An unmanned helicopter's drive stands on this plate, between two upright side frames whose inner faces are 60 mm apart.

Datum: the mast's axis and the plate's top face; x points aft.

1. It holds three bearings, dropped in from above and flush with the top: 28 x 7 mm at x = 0 (mast), 19 x 6 mm at x = −81.75 (motor shaft), 13 x 5 mm at x = 80 (countershaft).
2. The spacings set two gear meshes. The larger mesh loads mast and motor shaft sideways, in opposite directions, with up to 526 N, about 15 mm above the top face.
3. A gear 149 mm across turns 1 mm above the top face.
4. A payload plate lies against the underside, with holes for M3 at x = ±35, y = ±14. It pulls down with 70 N, twice that in a hard landing.
5. Dry outdoor use, 0 to 40 °C.
6. 24 a year.

The gear centres matter most, so the plate is milled from one block of 7075 and its three seats are bored in one set-up.

It is 9 mm thick, which leaves a 2 mm floor under the mast's 7 mm bearing and 3 and 4 mm under the other two. Bosses of 36, 26 and 20 mm give each bearing a wall of at least 3.5 mm. A 10 mm wide spine joins them, and nothing rises above the top face, where the gear passes.

Four bars, 8 mm wide, run across to the side frames, with an M3 thread 7.5 mm deep in each end. The bars at x = ±35 also carry the four threads for the payload plate, so its pull goes straight to the frames. Between the bars the plate is left open to save mass.

The mast's bearing is pressed into a 27.98 mm seat. The two small ones are bonded, with 0.03 mm of room, because a press fit would close their play.

CAD program (FreeCAD, mm):

```python
"""Lower plate. The origin lies on the mast's axis at the underside, so the brief's top face is at z = 9; x points aft."""

import FreeCAD as App
import Part
from FreeCAD import Vector

UP = Vector(0, 0, 1)
DOWN = Vector(0, 0, -1)
SIDES = (-1, 1)
PITCH = {2: 0.4, 2.5: 0.45, 3: 0.5, 4: 0.7, 5: 0.8, 6: 1}  # ISO metric coarse
LEAD_IN = 0.3


def pad(x0, y0, x1, y1, height):
    return Part.makeBox(x1 - x0, y1 - y0, height, Vector(x0, y0, 0))


def round_inside(shape, r):
    """Gives the plate's sharp inside corners the radius that a cutter leaves."""
    # the bars' outside corners stand at FRAME_Y; all other upright edges are inside corners
    hollow = [e for e in shape.Edges
              if e.BoundBox.ZLength > BLOCK_T / 2 and 1 < abs(e.CenterOfMass.y) < FRAME_Y - 1]
    return shape.makeFillet(r, hollow)


def hole(at, way, d, depth):
    return Part.makeCylinder(d / 2, depth, at, way)


def spun(profile, at, way):
    """Revolves a closed profile of (diameter, z) about the axis that runs from at along way."""
    points = [Vector(d / 2, 0, z) for d, z in profile]
    face = Part.Face(Part.makePolygon(points + points[:1]))
    solid = face.revolve(Vector(0, 0, 0), UP, 360)
    return solid.transformed(App.Placement(at, App.Rotation(UP, way)).toMatrix())


def tapped(at, way, m, depth):
    """A blind thread at its major diameter, with the tap drill's run-out and point below it."""
    core = m - PITCH[m]
    end = depth + 3 * PITCH[m]
    return spun([(0, 0), (m, 0), (m, depth), (core, depth), (core, end), (0, end + 0.3 * core)], at, way)


def seat(at, way, d, depth):
    """A bore with a lead-in."""
    return spun([(0, 0), (d + 2 * LEAD_IN, 0), (d, LEAD_IN), (d, depth), (0, depth)], at, way)


FRAME_Y = 30
BEARINGS = {"6902": (15, 28, 7), "6802": (15, 24, 5), "6804": (20, 32, 7), "6800": (10, 19, 5), "688": (8, 16, 5), "686": (6, 13, 5), "626": (6, 19, 6),
            "6807": (35, 47, 7), "MR105": (5, 10, 4), "F686": (6, 13, 5)}
SEAT_FIT, BOND_GAP = 0.02, 0.03  # a housing's bore is this much under a bearing that is pressed (N7), or over one that is bonded
SEATS = {kind: d - SEAT_FIT for kind, (bore, d, width) in BEARINGS.items()}
BONDED = {kind: d + BOND_GAP for kind, (bore, d, width) in BEARINGS.items()}  # in plastics, thin rings and turned seats, and for miniature bearings, whose play a press fit would close
PINION_TEETH = 11
MAIN_TEETH = 98
MAIN_MODULE = 1.5
TAIL_TEETH = 104
COUNTER_TEETH = 24
TAIL_MODULE = 1.25
MOTOR_X, COUNTER_X = -MAIN_MODULE * (PINION_TEETH + MAIN_TEETH) / 2, TAIL_MODULE * (TAIL_TEETH + COUNTER_TEETH) / 2
BLOCK_T = 9
BAR_W = 8
BAR_X = 35
BELLY_SCREW_Y = 14
SIDE_THREAD = 7.5
LOWER_BARS = (-70, -BAR_X, BAR_X, 72)


def side_threads(xs, z):
    return [tapped(Vector(x, s * FRAME_Y, z), Vector(0, -s, 0), 3, SIDE_THREAD) for x in xs for s in SIDES]


def bearing_seat(x, kind, face, way, fits=SEATS):
    bore, d, width = BEARINGS[kind]
    return [seat(Vector(x, 0, face), way, fits[kind], width),
            hole(Vector(x, 0, 0), UP, d - 3, BLOCK_T)]


def bearing_plate(bosses, bars):
    stations = [*bosses, *bars]
    spine = pad(min(stations), -5, max(stations), 5, BLOCK_T)
    parts = []
    for x, d in bosses.items():
        boss = Part.makeCylinder(d / 2, BLOCK_T, Vector(x, 0, 0))
        if x > 0:
            boss = boss.rotated(Vector(x, 0, 0), UP, 180)  # keeps the seam inside the plate
        parts.append(boss)
    for x in bars:
        parts.append(pad(x - BAR_W / 2, -FRAME_Y, x + BAR_W / 2, FRAME_Y, BLOCK_T))
    return round_inside(spine.multiFuse(parts).removeSplitter(), 3.5)


plate = bearing_plate({MOTOR_X: 26, 0: 36, COUNTER_X: 20}, LOWER_BARS)
cutters = bearing_seat(0, "6902", BLOCK_T, DOWN)
for x, kind in ((MOTOR_X, "626"), (COUNTER_X, "686")):
    cutters += bearing_seat(x, kind, BLOCK_T, DOWN, BONDED)
for a in SIDES:
    for b in SIDES:
        cutters.append(hole(Vector(a * BAR_X, b * BELLY_SCREW_Y, 0), UP, 3, BLOCK_T))
cutters += side_threads(LOWER_BARS, BLOCK_T / 2)
for cutter in cutters:
    plate = plate.cut(cutter)

result = plate.removeSplitter()
Part.show(result)
```
